At the end of a camera boom, a small clear sheet carries the camera. Your part hangs that sheet from the boom's rod and must keep it from turning on either.

Measure from the rod's axis, toward the web that the camera watches. The rod is a 6 mm tube, up to 6.1, that runs on 9 mm past your part's axis. It has a 2.1 mm locating hole on the side away from the web and a cable slot on the other. The sheet's near face lies 6 mm from the datum. The sheet is 3 mm thick and has an 8.2 mm hole with two flats 7.1 mm apart, square to the rod.

A 1.6 mm camera cable comes up through the middle and into the rod's slot, guarded by a soft liner of 4.2 mm outside diameter. The load is about 50 g. Visitors see the part from all sides. One a year.

Cable, sheet and nut share one axis, which the rod crosses. So this is a turned piece in 6061 with one cross hole.

The boss is 11 mm in diameter and 12.5 high. A 6.13 mm hole for the rod crosses it 6 mm above the sheet and leaves 2.4 mm of metal on each side. From the top, a dog-point M3 screw in 3.4 mm of thread enters the rod's hole and fixes place and angle together.

A 23 mm flange bears on the sheet. Its rim is 1.2 mm thick and rises to 2.7 at the boss, just under the cross hole, which begins at 2.9.

Below the flange an M8 x 0.75 stub, 5.5 mm long, takes the 3 mm sheet and a 2 mm nut. Two flats, 7 mm across, key the sheet. The fine thread leaves room for the 4 mm cable bore, which grips the 4.2 mm liner.

CAD program (build123d, mm):

```python
"""Camera hub.

The sheet's near face lies on z = 0, and z points away from the web. The rod's axis, the brief's datum, runs along x at z = 6.
"""

from build123d import *

TUBE_SEAT = 6.13
BOOM_CHAMFER = 0.5
WIRE_BORE = 4
BOSS_FLANGE_D, BOSS_RIM_T, BOSS_FLANGE_T, BOSS_D, BOSS_L, BOSS_CROSS, BOSS_CROWN = 23, 1.2, 2.7, 11, 12.5, 6, 1.5
BOSS_STUB_D = 8
BOSS_STUB_L = 5.5
BOSS_FLATS = 7
UPRIGHT = (Align.CENTER, Align.CENTER, Align.MIN)
HANGING = (Align.CENTER, Align.CENTER, Align.MAX)

with BuildPart() as hub:
    Cylinder(BOSS_FLANGE_D / 2, BOSS_RIM_T, align=UPRIGHT)
    with Locations((0, 0, BOSS_RIM_T)):
        Cone(BOSS_FLANGE_D / 2, BOSS_D / 2, BOSS_FLANGE_T - BOSS_RIM_T, align=UPRIGHT)
    Cylinder(BOSS_D / 2, BOSS_L, align=UPRIGHT)
    chamfer(hub.edges().group_by(Axis.Z)[-1], BOSS_CROWN)
    Cylinder(BOSS_STUB_D / 2, BOSS_STUB_L, align=HANGING)  # M8 x 0.75
    chamfer(hub.edges().group_by(Axis.Z)[0], BOOM_CHAMFER)
    with GridLocations(BOSS_FLATS + 2, 0, 2, 1):  # key the carrier
        Box(2, BOSS_STUB_D, BOSS_STUB_L, align=HANGING, mode=Mode.SUBTRACT)
    Hole(3 / 2)  # M3
    with Locations((0, 0, BOSS_CROSS)):
        Cylinder(WIRE_BORE / 2, BOSS_CROSS + BOSS_STUB_L, align=HANGING, mode=Mode.SUBTRACT)
    with Locations(Location((0, 0, BOSS_CROSS), (0, 90, 0))):
        Hole(TUBE_SEAT / 2)

result = hub.part
```
